The operator of a compressor stands beside its cabinet, reads a controller and must find the emergency stop at once, so both sit in a recess behind a window in the cabinet's wall. The window is 340 mm wide and 205 mm high in 1.5 mm sheet, with its lower edge 1,142 mm above the ground. The controller weighs 0.9 kg, has a face of 205 x 160 mm and needs a cut-out of 176 x 132 mm with four M4 screws at 191 x 130 mm; the stop needs a 22.5 mm hole, has a body 56 mm wide and a button 44 mm wide and 40 mm high, and must not stand out beyond the wall, where passing goods could strike it; 200 recesses are needed a year for dusty shops.

With its middle about 1.25 m above the ground, the screen lies below eye level. I therefore lean the mounting face back by 15°, so that it looks up at the operator. It starts 14 mm behind the wall at the sill and ends 14 + 205 x tan 15° = 69 mm behind it at the top.

The stop's button sets the sill's depth. At 14 mm the button's highest edge stays about half a millimetre inside the wall's outer face. A sill 1 mm shallower would let it stand out.

Sloping face, sill, ceiling and two cheeks are folded from 1.5 mm DC01, laser-cut with all openings. The recess is welded behind the window and then powder-coated with the wall. Sill and ceiling end 2 mm short of each cheek to clear its bend, and dust would pass through these gaps at all four corners. After coating, they are therefore closed from behind with a bead of sealant that runs on into the corners of the sloping face.

The coating alone would leave the stop on the wall's colour, where it needs a yellow ground. A yellow film 70 mm across, with a 22.5 mm hole, therefore goes under its 56 mm body: it shows 7 mm all round and clears the controller by 2.5 mm. The film is 0.1 mm thick and takes only that much of the half millimetre that the button has in hand.

The controller sits 50 mm left of the middle and the stop 90 mm right of it. That leaves 9.5 mm between their bodies and 52 mm beside the stop for a hand.

CAD program (CadQuery, mm):

```python
"""Console recess. The sloping desk behind the console's window, with sill, ceiling and two cheeks.

The origin is in the middle of the window's lower edge, on the wall's inner face; y points up and z out to the operator.
"""

import math
from itertools import pairwise
import cadquery as cq

SHEET_T = 1.5
DEVICE_HOLE = 22.5
RECESS_W, RECESS_H, RECESS_SILL, RECESS_TILT = 340, 205, 14, 15
CONTROLLER, CONTROLLER_CUTOUT, CONTROLLER_X, STOP_X = (205, 160), (176, 132), -50, 90
CLEAR = {4: 4.5, 5: 5.5, 6: 6.6, 8: 9, 10: 11, 12: 13.5, 16: 17.5}
Z = cq.Vector(0, 0, 1)

RECESS_TOP = RECESS_SILL + RECESS_H * math.tan(math.radians(RECESS_TILT))
DESK = cq.Plane(
    origin=(0, RECESS_H / 2, -(RECESS_SILL + RECESS_TOP) / 2),
    xDir=(1, 0, 0),
    normal=(0, math.sin(math.radians(RECESS_TILT)), math.cos(math.radians(RECESS_TILT))),
)


def folded(line, t, width, plane):
    """Sheet folded along a line inside its bends, with the metal on its left and the plane at mid-width."""
    near = [cq.Vector(*p) for p in line]
    left = [Z.cross((b - a).normalized()) for a, b in pairwise(near)]
    far = [p + (m + n) * (t / (1 + m.dot(n))) for p, m, n in zip(near, [left[0], *left], [*left, left[-1]])]
    sheet = (
        cq.Workplane(plane)
        .workplane(offset=-width / 2)
        .polyline([p.toTuple()[:2] for p in near + far[::-1]])
        .close()
        .extrude(width)
    )
    for corners, radius in ((near[1:-1], t), (far[1:-1], 2 * t)):
        places = [plane.toWorldCoords(p.toTuple()).toTuple() for p in corners]
        bends = [sheet.edges(cq.selectors.NearestToPointSelector(p)).val() for p in places]
        sheet = sheet.newObject(bends).fillet(radius)
    return sheet


half, flat = RECESS_W / 2, RECESS_H / 2 - 2

# desk, with a lip up each side
desk_section = cq.Plane(origin=DESK.origin, xDir=DESK.xDir, normal=DESK.yDir * -1)
part = folded([(half, 6), (half, 0), (-half, 0), (-half, 6)], SHEET_T, 2 * flat, desk_section)

# cheeks
for x in (half, -half - SHEET_T):
    cheek = (
        cq.Workplane("YZ")
        .workplane(offset=x)
        .polyline([(0.3, 0), (0.3, 1.6 - RECESS_SILL), (RECESS_H - 0.3, 1.8 - RECESS_TOP), (RECESS_H - 0.3, 0)])
        .close()
        .extrude(SHEET_T)
    )
    part = part.union(cheek)

# sill and ceiling, clear of the cheeks' bends; sealant closes the corners after coating
part = part.union(
    folded(
        [(RECESS_H, 0), (RECESS_H, -RECESS_TOP), (0, -RECESS_SILL), (0, 0)],
        SHEET_T,
        2 * (half - 2),
        cq.Plane.named("YZ"),
    )
)

# controller cutout with its screw holes, and the stop button's hole; a yellow film 70 mm across goes under the stop
below_desk = cq.Workplane(DESK).workplane(offset=-8)
controller = below_desk.center(CONTROLLER_X, -6)
cutout = controller.rect(*CONTROLLER_CUTOUT).extrude(16)
screws = controller.rarray(CONTROLLER[0] - 14, CONTROLLER[1] - 30, 2, 2).circle(CLEAR[4] / 2).extrude(16)
stop = below_desk.center(STOP_X, -6).circle(DEVICE_HOLE / 2).extrude(16)

result = part.cut(cutout).cut(screws).cut(stop)
```
